This piece hangs a wheel's gear motor from the edge of a small robot's chassis plate. Motor, wheel and mount must slide off sideways as one once two screws are out from below.

Datum: the motor's axis at the gearbox's face; x outward, y along the robot, z up, in mm.
- Gearbox: face 12 x 10, boss 4 across and 0.8 high, M1.6 threads at y ±4.5.
- Wheel: 34 across, inner face at x 3.5. The M1.6 heads are 1.3 high.
- Plate: 4 thick, top at z 9.5, edge at x −1.5, from y −15 to 15. M3 screws come up through it at (−6.7, ±10).
- A standoff on the plate has its face at x −11.75, near y −12 on one side of the robot and y 12 on the other.

The wheel carries up to 2.2 N and can slip sideways with as much; the motor stalls at 0.12 N m. Dry indoor use. We need 400 a year.

An angle does the job: a flange on top of the plate and a leg down past its edge. Laser-cut 5052 aluminium with one bend needs no tooling and takes press-in nuts.

Thickness comes from the wheel gap. With 1.5 sheet and 1.3 screw heads, 0.7 remains before the wheel; 2 mm sheet would leave 0.2. Strength isn't critical: 2.2 N sideways at the tyre and 2.2 N upward give about 75 N mm at the bend, or 7 MPa over the 29 width.

The flange reaches in 11.2, just short of the standoff. Its two 4.2 holes take M3 clinch nuts, so the screws go in from below with no loose nut to hold. The inside bend radius of 1.5 fits the gap beside the plate's edge.

The leg has a 4.2 hole that centres the gearbox on its boss, and 1.8 holes for the M1.6 screws. It ends 6.5 below the axis, tapering to 16 wide. Being symmetrical about y = 0, one piece fits both sides.

The part in CadQuery (millimetres):

```python
"""Motor mount. About the motor's axis at the gearbox's face: the flange lies on the base, the leg hangs past its edge."""

import cadquery as cq

ALUMINIUM = 1.5
BEND_R = 1.5
CLINCH_HOLE = 4.2  # M3 self-clinching nut
BASE_Z = 22.5
BASE_T = 4
BASE_TOP = BASE_Z + BASE_T
CORNER_R = 1.5
WHEEL_D = 34
AXLE_Z = WHEEL_D / 2
MOTOR_BOSS_HOLE, MOTOR_SCREW_HOLE = 4.2, 1.8  # face of an N20 gearbox
MOTOR_SCREWS = [-4.5, 4.5]
MOUNT_RISE = BASE_TOP - AXLE_Z
MOUNT_W = 29
MOUNT_FLANGE = 11.2
MOUNT_DROP = 6.5
MOUNT_TOE_W = 16
MOUNT_HOLES = [(-6.7, -10), (-6.7, 10)]

mount = (
    cq.Workplane("XZ")
    .moveTo(0, -MOUNT_DROP)
    .lineTo(ALUMINIUM, -MOUNT_DROP)
    .lineTo(ALUMINIUM, MOUNT_RISE - BEND_R)
    .tangentArcPoint((-BEND_R, MOUNT_RISE + ALUMINIUM), relative=False)
    .lineTo(-MOUNT_FLANGE, MOUNT_RISE + ALUMINIUM)
    .lineTo(-MOUNT_FLANGE, MOUNT_RISE)
    .lineTo(-BEND_R, MOUNT_RISE)
    .tangentArcPoint((0, MOUNT_RISE - BEND_R), relative=False)
    .close()
    .extrude(MOUNT_W / 2, both=True)
)
mount = mount.edges("|X").edges("<Z").chamfer((MOUNT_W - MOUNT_TOE_W) / 2)
mount = mount.edges("|Z").edges("<X").fillet(CORNER_R)
mount = mount.faces(">Z").workplane(origin=(0, 0, 0)).pushPoints(MOUNT_HOLES).hole(CLINCH_HOLE)
mount = mount.faces(">X").workplane(origin=(0, 0, 0)).hole(MOTOR_BOSS_HOLE)
mount = (
    mount.faces(">X")
    .workplane(origin=(0, 0, 0))
    .pushPoints([(y, 0) for y in MOTOR_SCREWS])
    .hole(MOTOR_SCREW_HOLE)
)

result = mount
```
